A satellite receiver of 45 g stands on a thin mast on top of the drone. The mast folds flat by hand, and this part is its lower joint. The origin is the fold's axis.

The fixed base has a floor 5 mm below the axis, 10 mm wide, and one upright cheek beside it, 7 mm thick and tapped M4 on the axis. A 16 mm thumb screw enters from the open side and clamps the joint. The floor should stop the mast both upright and after 90 degrees of folding, and the part must be able to turn between those two places. The mast is a tube, 6 mm outside and 121 mm long, whose top must be 129 mm above the axis. A 3 g landing puts about 0.17 N m on the joint. Allow for 15,000 a year.

The floor is to be the stop in both positions, so the foot needs two flat faces, each 5 mm from the axis. I mill it from 6061-T6 as a 10 x 10 mm block, 28 mm long.

A square corner between those faces would reach 7.1 mm from the axis and jam on the floor, so that corner has a 5 mm radius and rolls past. The opposite corner stays square and keeps the mast from tipping the other way.

The 10 mm width leaves 6 mm of the thumb screw for the cheek's thread. Its hole is 4.3 mm. From the top, a 6.2 mm bore goes 15 mm deep and ends 8 mm above the axis, which puts the 121 mm tube's top at 129. The bore leaves 0.1 mm round the tube for glue and walls of 1.9 mm. The load is small; a good length of glued joint matters more than strength.

The model, in build123d:

```python
"""Mast foot."""

from build123d import *

TUBE_GLUE_GAP = 0.2
MAST_D = 6
MAST_FOOT_W = 10
MAST_FOOT_L = 28
MAST_SEAT = 15
MAST_PIVOT_D = 4.3
DOWN = (Align.CENTER, Align.CENTER, Align.MAX)


def holes(plane, points, d, depth):
    """Plain holes that go in from a plane, against its normal."""
    with Locations(plane), Locations(*points):
        Cylinder(d / 2, depth, align=DOWN, mode=Mode.SUBTRACT)


def above(z):
    return Plane.XY.offset(z)


def side(y):
    """An upright plane at y that looks toward -y; its coordinates are x and z."""
    return Plane.XZ.offset(-y)


def outline(*corners):
    """A sketch through corners (x, y), each rounded if it is given as (x, y, radius)."""
    points = [c[:2] for c in corners]
    clockwise = sum(a[0] * b[1] - a[1] * b[0] for a, b in zip(points, points[1:] + points[:1])) < 0
    with BuildSketch() as sketch:
        Polygon(*(points[::-1] if clockwise else points), align=None)
        for x, y, radius in (c for c in corners if len(c) == 3):
            fillet(sketch.vertices().sort_by_distance((x, y, 0))[0], radius)
    return sketch.sketch


half = MAST_FOOT_W / 2
top = MAST_FOOT_L - half
with BuildPart() as part:
    extrude(Plane.XZ * outline((-half, -half), (half, -half, half), (half, top), (-half, top)), half, both=True)
    holes(side(-half), [(0, 0)], MAST_PIVOT_D, MAST_FOOT_W)
    holes(above(top), [(0, 0)], MAST_D + TUBE_GLUE_GAP, MAST_SEAT)

result = part.part
```
